At the nose of a camera drone the pilot's small camera hangs between two like cheeks, which also shield its lens in a bump; 240 are needed a year. With y from the craft's middle (nose negative) and z from the ground (mm), each cheek stands between plates whose inner faces are at z = 17 and 37, held by M2 screws from below at y = −141 and −158 and from above at −141; the upper plate ends at y = −148. The camera, 20 wide, 14 deep and 18 high, pivots at y = −158, z = 29, has M2 side threads there and 5.5 behind, carries a 13 mm lens that reaches 15 ahead of the pivot, and must be set by hand from level to 35° up and stay there.

One flat piece can be bearing, stop and guard together, so I rout it from 4 mm aluminium 7075. The thickness comes from the M2 threads in its edge, which leave 1 mm of metal on either side. They are 7.5 mm deep.

The pivot hole is 2.2 mm. Around it, at 5.5 mm radius, an arc slot guides the camera's second screw over 40°, and its ends are the stops. Both screws press the camera's flank against the cheek, and that friction holds the angle.

Ahead of the plates the cheek becomes an open hoop. Tilting carries the lens's lower edge to about 16 mm ahead of the pivot, and the hoop's front stands about 1.5 mm beyond it, so a flat obstacle meets metal first. The hoop rises above the upper plate only from 1.5 mm ahead of that plate's edge.

The model, in CadQuery:

```python
"""Nose cheek. Guard hoop and bearing of the pilot camera, drawn in the body's y and z."""

import math

import cadquery as cq

CLEAR2 = 2.2
PLATE, BAY = 3, 20
FOOT_H = 14
FLOOR = FOOT_H + PLATE
CEILING = FLOOR + BAY
NOSE_NOTCH_Y = -148
CHEEK_T = 4
CHEEK_SCREW_Y = (-141, -158)
CHEEK_THREAD = 7.5
PILOT_AT = (-158, 29)
PILOT_RANGE = (0, 40)
PILOT_STOP_R = 5.5


def rounded(corners):
    """A polygon of (x, y, radius) corners."""
    points = [(x, y) for x, y, _ in corners]
    shape = cq.Sketch().polygon(points + points[:1])
    for x, y, radius in corners:
        if radius:
            shape = shape.reset().vertices(cq.selectors.NearestToPointSelector((x, y, 0))).fillet(radius)
    return shape.reset()


def polar(radius, angle):
    """The point at a radius and an angle in degrees."""
    return radius * math.cos(math.radians(angle)), radius * math.sin(math.radians(angle))


rear = CHEEK_SCREW_Y[0] + 3.5
outline = rounded([(-166, FLOOR, 6), (rear, FLOOR, 0), (rear, CEILING, 0), (NOSE_NOTCH_Y - 1.5, CEILING, 1.2), (NOSE_NOTCH_Y - 1.5, 43, 2), (-171.5, 44.5, 9), (-177.5, 30, 12)])
window = rounded([(-164.8, FLOOR + 3, 3), (-161.5, FLOOR + 3, 1.2), (-162.8, 32, 4), (-154, 37, 1.2), (-154, 40.3, 1.2), (-169.5, 41.4, 6), (-174.2, 30.4, 9)])

# pilot bearing and the arc slot of its stop
inner, outer = PILOT_STOP_R - CLEAR2 / 2, PILOT_STOP_R + CLEAR2 / 2
low, high = -PILOT_RANGE[1], -PILOT_RANGE[0]
middle = (low + high) / 2
swing = (
    cq.Workplane("YZ", origin=(0, *PILOT_AT))
    .circle(CLEAR2 / 2)
    .moveTo(*polar(outer, low))
    .threePointArc(polar(outer, middle), polar(outer, high))
    .tangentArcPoint(polar(inner, high), relative=False)
    .threePointArc(polar(inner, middle), polar(inner, low))
    .tangentArcPoint(polar(outer, low), relative=False)
    .close()
    .extrude(CHEEK_T, both=True)
)

foot_screws = (
    cq.Workplane("XY", origin=(0, 0, FLOOR))
    .pushPoints([(0, y) for y in CHEEK_SCREW_Y])
    .circle(2 / 2)
    .extrude(CHEEK_THREAD)
)
top_screw = (
    cq.Workplane("XY", origin=(0, CHEEK_SCREW_Y[0], CEILING - CHEEK_THREAD))
    .circle(2 / 2)
    .extrude(CHEEK_THREAD)
)

cheek = (
    cq.Workplane("YZ")
    .placeSketch(outline)
    .extrude(CHEEK_T / 2, both=True)
    .cut(cq.Workplane("YZ").placeSketch(window).extrude(CHEEK_T, both=True))
    .cut(swing)
    .cut(foot_screws)
    .cut(top_screw)
)

result = cheek
```
